- Lower shell of a satellite receiver on a field rover's mast. Datum: mast axis and seam plane (z = 0); front is −y.
- Mast: 16 mm tube, top at z = −20, with a 3.4 mm cross hole along y at z = −33.
- Metal disc on the seam, eight-sided, 74 mm across, with holes at (±23.5, ±23.5). Screws pass up through it into the hood.
- Hood: eight-sided, main faces 58% of the width. Its skirt opens 89 mm across at z = 0 and narrows to 83 at z = 5, where a ledge squeezes 1.5 mm foam to 1.
- Receiver board: 34 mm square, underside at z = −10, holes at (−12.5, −12.5) and (12.5, 12.5) for 2.9 mm tapping screws.
- Its lead leaves downward behind the mast through a grommet for a 14 × 8 mm slot.
- Status window at the front: 25 × 8 × 1.5 mm.
- Rain, dew; a 30 N knock.
- Three a year.

Socket, bosses, sloping walls and window seat in one shell would need a costly mould; for three a year it is powder-printed in PA12 and painted, which closes the pores.

The shell widens from 34 mm at its floor to 86 at the seam, with walls of about 2.5 mm that thicken toward the rim, so water runs to the lowest floor, where two 3 × 8 mm slots drain and vent it. Above the seam a spigot rises 4 mm inside the hood's skirt. Its rim carries the foam, and rain drips off the skirt outside it.

A 22 mm neck with a 16.3 mm bore takes 19 mm of mast. Flats 20 mm apart seat an M3 cross bolt. A 30 N push at the seam gives 1.2 N m at the neck's foot, under 2 MPa in the neck. The 2.5 mm floor round it is weaker: it takes 0.8 N m, or 36 N up and down at the neck's two sides. With a 5 mm arm, on the 14 mm of floor that a drain leaves there, that is about 12 MPa; printed PA12 breaks at about 45.

Four 10 mm bosses support the disc, with screw heads sunk from below. Two 7 mm bosses hold the board. The lead's slot has a collar 8 mm high for the grommet, and the window sits in a 1.5 mm recess.

The part in build123d (millimetres):

```python
"""Receiver base. z = 0 is the seam."""

from build123d import *

CLEAR = {2.5: 2.9, 3: 3.4, 4: 4.5, 5: 5.5}  # clearance holes
MAST_D = 16
MAST_TOP = 630
SEAM_Z, RECEIVER_WALL, FACET = 650, 2.5, 0.58  # FACET: share of the width that a main face takes
BASE_ROWS = [(-27, 34), (-18, 66), (0, 86)]
SPIGOT_H = 4
SPIGOT_W = 83
SPIGOT_BORE = 75
DRAIN, DRAIN_X = (3, 8), 13.5  # two slots in the lowest floor drain and vent it
NECK_D, NECK_Z, NECK_BOLT_Z = 22, -39, -33
WINDOW, WINDOW_Z = (25, 8, 1.5), -9
LEAD_SLOT, LEAD_SLOT_Y, LEAD_SLOT_Z = (14, 8, 8), 17.5, -28  # passes a USB-C plug
DOME_SCREWS = [(x, y) for x in (-23.5, 23.5) for y in (-23.5, 23.5)]
GNSS_Z = -10
GNSS_SCREWS = [(-12.5, -12.5), (12.5, 12.5)]
CUT = Mode.SUBTRACT


def outline(plane, points, radius=0):
    with BuildSketch(plane) as sketch:
        area = sum(a[0] * b[1] - b[0] * a[1] for a, b in zip(points, points[1:] + points[:1]))
        Polygon(*(points if area > 0 else points[::-1]), align=None)
        if radius:
            fillet(sketch.vertices(), radius)
    return sketch.sketch


def rounded(plane, size, radius, at=(0, 0)):
    with BuildSketch(plane) as sketch:
        with Locations(at):
            RectangleRounded(size[0], size[1], radius)
    return sketch.sketch


def both_sides(half):
    """A closed outline from its right half."""
    return half + [(-x, y) for x, y in reversed(half)]


def rounds(plane, points, d, start, end, mode=Mode.ADD):
    with BuildSketch(plane.offset(start)) as sketch:
        with Locations(*points):
            Circle(d / 2)
    extrude(sketch.sketch, end - start, mode=mode)


def drill(plane, points, d, start, end):
    rounds(plane, points, d, start, end, CUT)


def block(x0, x1, y0, y1, z0, z1, mode=Mode.ADD):
    with Locations(((x0 + x1) / 2, (y0 + y1) / 2, (z0 + z1) / 2)):
        Box(abs(x1 - x0), abs(y1 - y0), abs(z1 - z0), mode=mode)


def facets(z, width):
    a, b = width / 2, FACET * width / 2
    return outline(Plane.XY.offset(z), both_sides([(b, -a), (a, -b), (a, b), (b, a)]))


def window_plane():
    (z0, w0), (z1, w1) = BASE_ROWS[1:]
    lean = (w1 - w0) / 2 / (z1 - z0)
    return Plane((0, -w1 / 2 - lean * WINDOW_Z, WINDOW_Z), (1, 0, 0), (0, -1, -lean))


(z0, w0), (z1, w1), _ = BASE_ROWS
wall, socket, rows = RECEIVER_WALL, MAST_TOP - SEAM_Z, BASE_ROWS + [(SPIGOT_H, SPIGOT_W)]
with BuildPart() as base:
    loft([facets(*row) for row in rows], ruled=True)
    loft([facets(z0 + wall, w0 - wall), facets(z1 + wall / 2, w1 - 1.7 * wall), facets(-2 * wall, SPIGOT_BORE), facets(SPIGOT_H, SPIGOT_BORE)], ruled=True, mode=CUT)
    rounds(Plane.XY, DOME_SCREWS, 10, z0, 0)
    rounds(Plane.XY, GNSS_SCREWS, 7, z0, GNSS_Z)
    loft([facets(*row) for row in rows], ruled=True, mode=Mode.INTERSECT)
    for s in (-1, 1):
        extrude(rounded(Plane.XY.offset(z0), DRAIN, 1, (s * DRAIN_X, 0)), wall + 1, mode=CUT)
    rounds(Plane.XY, [(0, 0)], NECK_D, NECK_Z, socket + wall)
    drill(Plane.XY, [(0, 0)], MAST_D + 0.3, NECK_Z, socket)
    for s in (-1, 1):  # flats for the cross bolt
        block(-NECK_D, NECK_D, s * (NECK_D / 2 - 1), s * NECK_D, NECK_Z, z0 - 1, CUT)
    drill(Plane.ZX, [(NECK_BOLT_Z, 0)], CLEAR[3], -NECK_D, NECK_D)
    drill(Plane.XY, DOME_SCREWS, CLEAR[3], z0, 0)
    drill(Plane.XY, DOME_SCREWS, 6.2, z0, -4)
    drill(Plane.XY, GNSS_SCREWS, 2.3, GNSS_Z - 9, GNSS_Z)
    outlet = Plane.XY.offset(LEAD_SLOT_Z)
    extrude(rounded(outlet, (LEAD_SLOT[0] + 4, LEAD_SLOT[1] + 4), 4, (0, LEAD_SLOT_Y)), LEAD_SLOT[2])
    extrude(rounded(outlet, LEAD_SLOT, 2, (0, LEAD_SLOT_Y)), LEAD_SLOT[2], mode=CUT)
    extrude(rounded(window_plane(), (WINDOW[0] + 0.4, WINDOW[1] + 0.4), 1), -WINDOW[2], mode=CUT)
    extrude(rounded(window_plane(), (WINDOW[0] - 4, WINDOW[1] - 4), 1), -2 * wall, mode=CUT)

result = base.part
```
